A gearbox is filled with grease through an opening in its side, 43 mm wide and 83 mm high. This part closes it; a bracket with electrical plugs is clamped on its outside.

- The output axis runs from front to rear and crosses the upright motor's axis.
- Sealing face on the gearbox: from 21 mm in front of the motor's axis to 30 mm behind it, and from 40.3 mm above the output axis to a shoulder 52.5 mm below.
- A 0.4 mm gasket lies between.
- M4 threads in the gearbox, as (rearward from the motor's axis, upward from the output axis): (-15.5, 35), (24.5, 35), (-15.5, -23), (-15.5, -47), (24.5, -47). The last three also hold the bracket, which needs a flat seat up to 18.5 mm below the output axis.
- Plugging in pushes on the bracket with 50 N.
- Indoors; grease inside, without pressure.
- 400 a year.

The gasket needs even pressure, yet along the rear edge the screws are 82 mm apart. A thin sheet would bow there, so I use 4.76 mm plate in 6061-T6. It is about 13 times as stiff as 2 mm, and gives the bracket a firm seat.

The outline is laser-cut, 51 x 92 mm with 2 mm corners. It covers the sealing face and stays 0.5 mm clear of the shoulder below. Five Ø4.5 holes take the M4 screws.

The top 16 mm is milled back to 2 mm on the outside, under the two upper screws. The step starts 24 mm above the output axis, well clear of the bracket's seat. Paint protects the plate.

The part in CadQuery (millimetres):

```python
"""Side cover."""

import cadquery as cq

CLEARANCE = {3: 3.4, 4: 4.5, 5: 5.5}
FRONT_Y = -21
REAR_Y = 30
COVER_T = 4.76
COVER_RIM_T = 2
COVER_STEP_DZ = 24
COVER_CORNER = 2
COVER_BOTTOM_DZ, COVER_TOP_DZ = -52, 40
COVER_SCREW_Y, COVER_SCREW_DZ = (-15.5, 24.5), (35, -23, -47)
COVER_SCREWS = [(y, COVER_SCREW_DZ[0]) for y in COVER_SCREW_Y]
BRACKET_SCREWS = [(COVER_SCREW_Y[0], COVER_SCREW_DZ[1]), *[(y, COVER_SCREW_DZ[2]) for y in COVER_SCREW_Y]]


def cover_outline():
    """The side cover in the flat: x runs rearward from the motor's axis, y is the height from the output axis."""
    return (
        cq.Sketch()
        .push([((FRONT_Y + REAR_Y) / 2, (COVER_BOTTOM_DZ + COVER_TOP_DZ) / 2)])
        .rect(REAR_Y - FRONT_Y, COVER_TOP_DZ - COVER_BOTTOM_DZ)
        .reset()
        .vertices()
        .fillet(COVER_CORNER)
        .reset()
        .push([*COVER_SCREWS, *BRACKET_SCREWS])
        .circle(CLEARANCE[4] / 2, mode="s")
        .reset()
    )


cover = cq.Workplane("XY").placeSketch(cover_outline()).extrude(COVER_T)

# the outer face, on z = 0, steps back at the top
step = cq.Workplane("XY", origin=(0, COVER_STEP_DZ, 0)).box(
    4 * REAR_Y, COVER_TOP_DZ, COVER_T - COVER_RIM_T, centered=(True, False, False)
)

result = cover.cut(step)
```
